Between a fixed plastic column and the sleeve that turns on it, a pipette stand needs a lower bearing that carries 8.8 N of weight and about 1.6 N sideways, drags less than 60 N mm, yet has enough friction to hold the head where it is left. From the column's shoulder, which is flat out to 32.2 mm across, rises a spindle 25 mm across with a 0.4 mm root radius; the sleeve's foot runs 1 mm above the shoulder, is 33 mm across outside and 28 mm in the bore with a 0.8 mm chamfer, and both spindle and bore narrow upward by 0.5° a side. Users lift the sleeve off for cleaning and refit it by feel; 20,000 bearings a year.

Acetal slides well on ABS and can be renewed when it wears, so both bearing jobs go into one small injection moulding. A flange 32 mm across and 1 mm thick takes the weight. A collar rising to 8 mm takes the side load.

Friction comes to 8.8 N x 0.25 x 15 mm = 33 N mm: under the limit, but enough to hold the head.

The collar follows the taper of its neighbours, with 0.3 mm of play on the spindle and 0.2 mm in the sleeve. Shoulder, spindle and sleeve shut it in, so it floats and needs no fastening. Its top is bevelled 0.8 mm inward over 2 mm of height to guide the sleeve on. A 0.4 mm chamfer in the bore clears the spindle's root radius. The gate is on the flange's edge, away from the running faces.

The part in CadQuery (millimetres):

```python
"""Thrust bush. It floats: the spindle, the shoulder and the sleeve shut it in. Its nose leads the sleeve on."""

from math import radians, tan
import cadquery as cq

WALL = 2.5
EDGE_BREAK = 0.4
DRAFT = 0.5  # degrees a side, on the collar's outside and bore
SPINDLE_D = 25
THRUST_D, THRUST_T, BUSH_H, BUSH_PLAY, RUN_PLAY = 32, 1, 8, 0.2, 0.3
LEAD_IN, BUSH_NOSE = 0.8, 2
SLEEVE_D = 33  # at its foot, flush with the column; it narrows by its draft
SLEEVE_BORE = SLEEVE_D - 2 * WALL


def lean(height, angle=DRAFT):
    return height * tan(radians(angle))


outside = SLEEVE_BORE - BUSH_PLAY
bore = SPINDLE_D + RUN_PLAY
nose_z = BUSH_H - BUSH_NOSE

bush = (
    cq.Workplane("XZ")
    .polyline(
        [
            (bore / 2 + EDGE_BREAK, 0),
            (THRUST_D / 2, 0),
            (THRUST_D / 2, THRUST_T),
            (outside / 2, THRUST_T),
            (outside / 2 - lean(nose_z - THRUST_T), nose_z),
            (outside / 2 - lean(BUSH_H - THRUST_T) - LEAD_IN, BUSH_H),
            (bore / 2 - lean(BUSH_H), BUSH_H),
            (bore / 2 - lean(EDGE_BREAK), EDGE_BREAK),
        ]
    )
    .close()
    .revolve(360, (0, 0), (0, 1))
)

# the corner between the thrust face and the outside
bush = (
    bush.edges("%CIRCLE")
    .filter(lambda e: abs(e.Center().z - THRUST_T) < 0.01)
    .edges(cq.selectors.RadiusNthSelector(0))
    .fillet(EDGE_BREAK)
)

result = bush
```
